- Pressure tube of a double-acting air cylinder that hangs upright.
- Inside: a piston with 32 mm cup seals travels 190 mm at up to 0.65 m/s.
- Ends: a head and a cap screw in, each with a plug 12 mm long, M36 x 1.5. An O-ring, 33.5 x 2 mm, sits in a groove 33.8 mm across, next to the plug's shoulder. The two shoulders are 250 mm apart.
- Air: a G1/8 elbow, whose stud enters 4 mm deep, feeds the upper chamber, 231 mm above the lower shoulder. Its direction must match the port in any cap that is fitted.
- Load: 6 bar, and 2.2 kN along the axis in an end stop.
- Room: 60 mm across around the axis.
- Filtered, dry air. 60 a year.

Pressure hardly matters to this wall; the threads do. Stock 6061 tube of 42.4 mm leaves 5.2 mm around the 32 mm bore. The end threads and the port are cut straight into it.

Each end has a smooth 37 mm land, 4 mm long, for the O-ring, then the M36 thread and a relief. A taper beyond leads the piston's seals into the bore. The port sits on a flat milled 1 mm deep, where 4.2 mm of wall is left, so the elbow's stud ends inside the wall. The thinnest place is under that flat at the thread relief, 2.1 mm, where 6 bar gives 0.6 x 36.2/4.2 = 5 MPa.

The port is milled with the barrel on a master thread, so any cap stops in nearly the same direction. The bore is honed to H8, hard-anodised and polished for the seals.

The part in CadQuery (millimetres):

```python
"""Barrel. Its bore is honed to H8. Its port, like the cap's, is milled on a master thread, so that any cap stops within 10 degrees of it."""

import cadquery as cq

G18 = 9.73
LEAD_IN = 0.5
COLUMN_L = 1100
COLUMN_Z = 20
DECK_Z = COLUMN_Z + COLUMN_L
BORE = 32
BARREL_D, BARREL_L = 42.4, 250  # a stock tube size
HEAD_T = 4
BARREL_Z = DECK_Z - HEAD_T - BARREL_L
PLUG_D = 36
PLUG_L = 12
LAND_D, LAND_L, RELIEF_D, RELIEF_W = 37, 4, 36.2, 2.5
BORE_LEAD = (0.6, 1.5)
PORT_Z = 1097
PORT_FLAT = 1
PORT_FLAT_L = 18

BARREL_PORT = cq.Workplane("XZ", origin=(0, BARREL_D / 2 - PORT_FLAT, PORT_Z - BARREL_Z))

end = [(LAND_D / 2 + LEAD_IN, 0), (LAND_D / 2, LEAD_IN), (LAND_D / 2, LAND_L), (PLUG_D / 2, LAND_L), (PLUG_D / 2, PLUG_L), (RELIEF_D / 2, PLUG_L)]
end += [(RELIEF_D / 2, PLUG_L + RELIEF_W), (BORE / 2 + BORE_LEAD[0], PLUG_L + RELIEF_W), (BORE / 2, PLUG_L + RELIEF_W + BORE_LEAD[1])]

barrel = (
    cq.Workplane("XZ")
    .polyline([(BARREL_D / 2, 0), (BARREL_D / 2, BARREL_L), *[(r, BARREL_L - z) for r, z in end], *end[::-1]])
    .close()
    .revolve(360, (0, 0), (0, 1))
)
flat = (
    cq.Workplane("XY", origin=(0, BARREL_D / 2 - PORT_FLAT, PORT_Z - BARREL_Z))
    .box(BARREL_D, BARREL_D, PORT_FLAT_L, centered=(True, False, True))
)
barrel = barrel.cut(flat).cut(BARREL_PORT.circle(G18 / 2).extrude(6))

result = barrel
```
